- Closes the grease room at the back of a robot wrist, and backs two motor carriers that each swing on a dowel to set gear play.
- Datum: forearm axis, x across, mm.
- Wrist side: a room 158 x 38, centred, with round ends, and 48 high over the middle 60.
- Carriers: a 1 mm gap between them at x = 0. Pinions 29 across pass through at x = ±33 and shift slightly in setting.
- M6 screws clamp carriers and plate to the wrist at (±60, ±27) and (±22, ±36).
- 8 mm dowels: (9, 36), (−9, −36).
- Room: inside radius 82 and y ±59, clear of 16 mm bosses at (±60, ±48) and (0, ±56).
- Each motor reacts up to 15 Nm.
- 400 per year.

The carriers move during setting and leave a gap between them, so they cannot close the grease room alone. A still plate beneath them covers the gap and gives both a flat face to swing on.

It is 6 mm thick aluminium, milled from flat bar with all holes in one set-up, because the dowel holes must line up with those in the wrist and the carriers. The two dowels locate the plate and are also the carriers' pivots. Motor torque goes through the clamped faces and dowels into the wrist, so the plate hardly bends.

The pinion holes are 32 mm, which leaves 1.5 mm round each pinion for its shift. Eight 6.6 mm holes pass the clamp screws. The outline wraps closely round screws and room, 160 x 88 mm. That keeps it 2 mm inside the forearm's radius and 4 mm from the upper and lower bosses.

The part in CadQuery (millimetres):

```python
"""Motor plate."""

from math import acos, atan2, cos, degrees, dist, radians, sin
import cadquery as cq


def polar(radius, angle, about=(0, 0)):
    return about[0] + radius * cos(radians(angle)), about[1] + radius * sin(radians(angle))


def heading(a, b):
    return degrees(atan2(b[1] - a[1], b[0] - a[0]))


def tip(gear):
    module, teeth = gear
    return module * (teeth + 2)


def centres(a, b):
    return a[0] * (a[1] + b[1]) / 2


CLEAR = {3: 3.4, 4: 4.5, 5: 5.5, 6: 6.6, 8: 9, 10: 11, 12: 13.5, 16: 18}
WRIST_PINION = (1, 27)  # module, teeth
PLATE_THICK = 6
MOTOR_CARRIER_DOWEL = (9, 36)
MOTOR_CARRIER_SCREWS = [(60, 27), (22, 36), (22, -36), (60, -27)]
PLATE_SCREWS, PLATE_DOWELS = ([(s * x, s * y) for s in (1, -1) for x, y in row] for row in (MOTOR_CARRIER_SCREWS, [MOTOR_CARRIER_DOWEL]))
DRIVE_Y = 60
WRIST_MOTOR_Y = DRIVE_Y - centres(WRIST_PINION, WRIST_PINION)


def outline(circles):
    """The closed wire around a row of circles joined by tangents."""
    ring = [((x, y), r) for x, y, r in circles]
    pairs = list(zip(ring, ring[1:] + ring[:1]))
    normals = [heading(a, b) - degrees(acos((r - s) / dist(a, b))) for (a, r), (b, s) in pairs]
    first, radius = ring[0]
    wire = cq.Workplane("XY").moveTo(*polar(radius, normals[-1], first))
    for k, ((a, r), (b, s)) in enumerate(pairs):
        before, after = normals[k - 1], normals[k]
        turn = (after - before) % 360
        wire = wire.threePointArc(polar(r, before + turn / 2, a), polar(r, after, a))
        if k < len(pairs) - 1:
            wire = wire.lineTo(*polar(s, after, b))
    return wire.close()


PLATE_END = [*((x, y, 8) for x, y in MOTOR_CARRIER_SCREWS[2:]), (DRIVE_Y - 4, 0, 24), *((x, y, 8) for x, y in MOTOR_CARRIER_SCREWS[:2])]
PLATE_OUTLINE = [(s * x, s * y, r) for s in (1, -1) for x, y, r in PLATE_END]

plate = outline(PLATE_OUTLINE).extrude(PLATE_THICK)

# ways for the pinions, screws, dowels
for points, diameter in (
    ([(WRIST_MOTOR_Y, 0), (-WRIST_MOTOR_Y, 0)], tip(WRIST_PINION) + 3),
    (PLATE_SCREWS, CLEAR[6]),
    (PLATE_DOWELS, 8),
):
    plate = plate.cut(
        cq.Workplane("XY", origin=(0, 0, -1)).pushPoints(points).circle(diameter / 2).extrude(PLATE_THICK + 2)
    )

result = plate
```
